This is the pressure block of a needle valve for silicone paste: 150 bar in use, 180 bar when the pump stalls. One per machine, 60 a year.

All parts but the inlet lie on the axis of a 4 mm needle, which moves 3 mm.
- Below: a seat barrel with an M16x1.5 thread, reaching 10 mm in. A copper ring of 20 mm outside diameter seals it on your bottom face.
- Above: an air cylinder with the same thread and ring. Its pilot goes 15.8 mm deep and is 13.8 mm across. A nose of 7.94 mm goes on to 18 mm and backs a seal of 4 x 8 x 5.
- Side: a G1/4 elbow with a 12 mm stud and a 17 mm hexagon that seals on the face.
- It stands on a 10 mm shelf, fixed from below.

An edge sensor hangs under the shelf on the inlet's side. Its two M3 screw heads stand 3 mm high on the shelf, 27 mm from the axis toward the inlet and 7 mm to either side. Beside the block, nothing else comes within 30 mm of the axis.

Paste enters at the side and leaves at the bottom, while the top must stay dry. So I stack three spaces on the needle's axis: an 8 mm chamber open to the barrel, a 3 mm wall with a 4.2 mm bore, and an 8 mm seal pocket above. The pocket is 23 mm deep, which is the nose's 18 plus the seal's 5. With the side port between the two threads, the block comes to 56 mm high.

It is 40 mm square, milled from stainless 303. The wall beside the M16 threads is then 12 mm, or 8 mm where the shelf's screws enter, and there 180 bar pulls it with about 18 x 16 / 16 = 18 N/mm².

Corners of 10 mm radius leave a 20 mm flat for the elbow, whose hexagon is 19.6 mm over its points. The port is 13 mm deep for the 12 mm stud.

Both threads run out into a 14.5 mm relief, which gives the pilot room. Two M4 threads in the bottom, 31 mm apart, take the shelf's screws outside the copper ring.

The seal's lips are about 8.3 mm across until they are in the 8 mm pocket, and a sharp edge at its mouth, 16 mm down, could cut them. So the mouth has a smooth lead-in from 9 mm down to 8 mm, at about 20 degrees to the axis. It is 1.4 mm long and ends 0.6 mm above the seal.

The part in CadQuery (millimetres):

```python
"""Valve body."""

import cadquery as cq

PITCH = 0.7  # M4
PORT = 13.16
PORT_DEPTH = 13
VALVE_HALF, VALVE_HIGH, INLET_Z, VALVE_SCREWS = 20, 56, 24, [(0, -15.5), (0, 15.5)]
VALVE_CHAMBER = (8, 30)
SEAL_POCKET = (8, 23)
SEAL_LEAD = (9, 1.4)  # lead-in at the pocket's mouth: diameter and length


def turned(profile):
    """A profile of (radius, height) revolved about the Z axis."""
    return cq.Workplane("XZ").polyline(profile).close().revolve(360, (0, 0, 0), (0, 1, 0))


def tapped(m, depth):
    """Blind thread, drilled three pitches deeper."""
    core, end = (m - PITCH) / 2, depth + 3 * PITCH
    return turned([(0, 0), (m / 2, 0), (m / 2, depth), (core, depth), (core, end), (0, end + 0.6 * core)])


def make_valve_body():
    body = (
        cq.Workplane("XY")
        .box(2 * VALVE_HALF, 2 * VALVE_HALF, VALVE_HIGH, centered=(True, True, False))
        .edges("|Z")
        .fillet(10)
        .cut(cq.Workplane("XY").circle(4.2 / 2).extrude(VALVE_HIGH))
    )

    for z, way, pocket in ((0, 1, VALVE_CHAMBER), (VALVE_HIGH, -1, SEAL_POCKET)):  # sealant chamber and seal pocket
        for d, depth in ((16, 12), (14.5, 16), pocket):
            body = body.cut(cq.Workplane("XY", origin=(0, 0, z)).circle(d / 2).extrude(way * depth))

    mouth = VALVE_HIGH - 16  # the lead-in spares the seal's lips
    end = mouth - SEAL_LEAD[1]
    body = body.cut(turned([(0, mouth), (SEAL_LEAD[0] / 2, mouth), (SEAL_POCKET[0] / 2, end), (0, end)]))

    for d, depth in ((PORT, PORT_DEPTH), (11.8, PORT_DEPTH + 2.5), (6.5, VALVE_HALF)):
        body = body.cut(cq.Workplane("YZ", origin=(-VALVE_HALF, 0, INLET_Z)).circle(d / 2).extrude(depth))

    for x, y in VALVE_SCREWS:
        body = body.cut(tapped(4, 11).translate((x, y, 0)))
    return body


result = make_valve_body()
```
